Two upright rods pull a shear's hold-down onto the sheet, each drawn down by a coil spring. z is measured from the hold-down's underside as it rests on the table.

- Hold-down: 8 mm thick, with a 13.5 mm hole.
- Fixed guide: bore 16.5 mm, z = -11 to -27, with a recess 26 mm wide and 6 deep on top. The rod moves from 11 mm down to 114 mm up.
- Spring: under the guide, 320 mm long when free and 265 at rest. It bears on a loose washer, 5 mm thick with a 12.5 mm bore, and pulls with up to 560 N.
- A fitter must be able to load the spring from below with spanners alone, beginning with it free and the rod fully down.
- With the hold-down removed, the rod must not drop out.
- Dusty, unheated shop.
- 200 a year.

I turn the rod from 16 mm bright bar in C45, which already has the sliding surface for the guide. It is blackened and oiled against rust. The blackening alone would not stop it in an unheated shop, so the oil must be renewed.

Between its shoulders it measures 27 + 265 = 292 mm, so a nut tightened against the lower shoulder sets the spring's length without measuring. The upper M12 end is 25 mm long, for 8 mm of hold-down and a 14.4 mm locknut.

The lower M12 end is 95 mm long. With the spring free and the rod down, 46 mm of it stands out below the washer, enough to start the nut. Two flats at the tip, 8 mm apart and 10 long, hold the rod while the nut is run up.

A groove 4 mm under the upper shoulder takes a standard retaining ring. It drops into the guide's recess and catches the rod when the hold-down is off.

Strength is ample: 560 N over the 9.4 mm thread relief is 8 MPa.

The model, in FreeCAD:

```python
"""Hold-down rod. M12 at both ends; z = 0 is the shoulder under the hold-down."""

import FreeCAD as App
import Part
from FreeCAD import Vector

SIDES = (-1, 1)
PITCH = {4: 0.7, 5: 0.8, 6: 1, 8: 1.25, 10: 1.5, 12: 1.75, 16: 2}
TABLE_Z = 827
HOLD_DROP = 11
RUBBER_T = 6
HOLD_Z = TABLE_Z + RUBBER_T
HOLD_ROD_D = 16
HOLD_STUDS = (95, 25)
GUIDE_H = 16
HOLD_FLATS = (8, 10)
CATCH_GROOVE = (15.2, 1.1)
CATCH_Z = -4
SPRING_L = 265
GUIDE_TOP = HOLD_Z - HOLD_DROP
SPRING_TOP = GUIDE_TOP - GUIDE_H
SPRING_LOW = SPRING_TOP - SPRING_L


def turned(profile):
    """Revolves the (radius, z) profile about z."""
    points = [Vector(x, 0, z) for x, z in profile]
    face = Part.Face(Part.makePolygon(points + points[:1]))
    return face.revolve(Vector(0, 0, 0), Vector(0, 0, 1), 360)


def stud(d, pitch, tip, shoulder):
    """The profile of a threaded end, from the axis at its chamfered tip to the DIN 76 relief at its shoulder."""
    way, r = (1 if shoulder > tip else -1), d / 2
    root, relief = r - round(0.75 * pitch, 1), shoulder - way * round(2 * pitch)
    return [(0, tip), (root, tip), (r, tip + way * (r - root)), (r, relief), (root, relief), (root, shoulder)]


r, low = HOLD_ROD_D / 2, SPRING_LOW - HOLD_Z
tip, (root, width) = low - HOLD_STUDS[0], CATCH_GROOVE
groove = [(r, CATCH_Z - width), (root / 2, CATCH_Z - width), (root / 2, CATCH_Z), (r, CATCH_Z)]
rod = turned([*stud(12, PITCH[12], tip, low), (r, low), *groove, (r, 0), *stud(12, PITCH[12], HOLD_STUDS[1], 0)[::-1]])
for s in SIDES:
    x = min(s * HOLD_FLATS[0] / 2, s * r)
    rod = rod.cut(Part.makeBox(r - HOLD_FLATS[0] / 2, HOLD_ROD_D, HOLD_FLATS[1], Vector(x, -r, tip)))

result = rod
Part.show(result)
```
